In a 600 V knife switch, an insulating shaft carries three copper blades, 12 x 3 mm in section, and snaps through 40 degrees; 1,500 are needed a year. Measured from its middle, the blades stand at 0 and 30 mm to each side and pass through the axis, the shaft lies in 14.4 mm seats in barriers 4 mm thick at 15 and 45 mm to each side, and a steel crank at one end and a hook at the other, both 3 mm thick with 13.3 mm square holes, have their inner faces at 58.3 mm. A fixed baffle passes 13 mm in front of the axis, and if the blades stick, a hard pull on the switch's handle can put 15.9 N m into the crank.

The shaft turns three live blades together and must insulate them from each other and from the steel at its ends. I chose an arc-resistant glass-fibre epoxy moulding compound with a tensile strength of at least 100 MPa, compression moulded, because it withstands arcs, does not soften when the blades run hot and is strong enough for a forced handle.

Journals of 14 mm run in the seats. Collars of 22 mm stand on both sides of every barrier. They locate the shaft endways and cover the gap around the journal, which lengthens the path between poles. The blades pass through hubs, also 22 mm across, in slots of 3.2 x 12.2 mm.

Each end is a 13 mm square that drives its plate. The squares stand on a corner across the parting plane, so their faces slope and leave the mould freely. They end 0.2 mm inside the plates, so a screw and washer clamp the plate and not the shaft. The screw holes are drilled afterwards.

A forced handle twists the square with 15,900 / (0.208 x 13³) = 35 MPa. Twist pulls just as hard at 45 degrees, and BMC, the usual choice, tears at roughly 30 to 40 MPa. A BMC shaft would have no margin: it could break and let the handle reach off with the blades still in. The epoxy compound's 100 MPa is 2.9 times the stress. The shaft must still be tested with stuck blades.

The model, in build123d:

```python
"""Rotor, of arc-resistant glass-fibre epoxy moulding compound, tensile strength at least 100 MPa."""

from build123d import *

PLATE = 3
PLAY = 0.2
DRAFT = 0.75
PIN_DRAFT = 0.55
POLES = (-30, 0, 30)
BARRIERS = (-45, -15, 15, 45)
ROTOR_D = 14
ROTOR_END = 58.3
ROTOR_HOLE = (3, 13)
SQUARE = 13
BLADE_W = 12
BLADE_HUB = 11


def blind(d, depth, places):
    """Drilled holes that end in the drill's point."""
    with Locations(*places):
        add(turned([(0, 0), (d / 2, 0), (d / 2, -depth), (0, -depth - 0.3 * d)]), mode=Mode.SUBTRACT)


def turned(profile):
    """A part revolved from (radius, z) points."""
    with BuildPart() as part:
        with BuildSketch(Plane.XZ):
            Polygon(*profile, align=None)
        revolve(axis=Axis.Z)
    return part.part


drilled = True

with BuildPart() as rotor:
    discs = [(x + side * 4, 3) for x in BARRIERS for side in (-1, 1)] + [(x, 11) for x in POLES]
    discs += [(side * (ROTOR_END - 0.6), 6) for side in (-1, 1)]
    with BuildSketch():
        Trapezoid(2 * (ROTOR_END + PLATE - PLAY), ROTOR_D / 2, 90 - DRAFT, align=(Align.CENTER, Align.MIN))
        for x, width in discs:
            with Locations((x, 0)):
                Trapezoid(width + 0.8, BLADE_HUB, 90 - 4 * DRAFT, align=(Align.CENTER, Align.MIN))
    revolve(axis=Axis.X)
    with BuildPart(mode=Mode.SUBTRACT):  # squares for crank and hook
        with BuildSketch(Plane.XZ):
            with Locations(*[(side * (ROTOR_END + PLATE), 0) for side in (-1, 1)]):
                Rectangle(2 * PLATE, 3 * BLADE_HUB)
        extrude(amount=BLADE_HUB + 1, both=True, taper=-PIN_DRAFT)
        Box(3 * ROTOR_END, SQUARE, SQUARE, rotation=(45, 0, 0), mode=Mode.SUBTRACT)
    with BuildSketch(Plane.XZ):  # slots for the blades
        with Locations(*[(x, 0) for x in POLES]):
            Rectangle(PLATE + PLAY, BLADE_W + PLAY)
    extrude(amount=BLADE_HUB + 1, both=True, taper=-PIN_DRAFT, mode=Mode.SUBTRACT)
    if drilled:
        blind(*ROTOR_HOLE, [Location((side * (ROTOR_END + PLATE), 0, 0), (0, side * 90, 0)) for side in (-1, 1)])

result = rotor.part
```
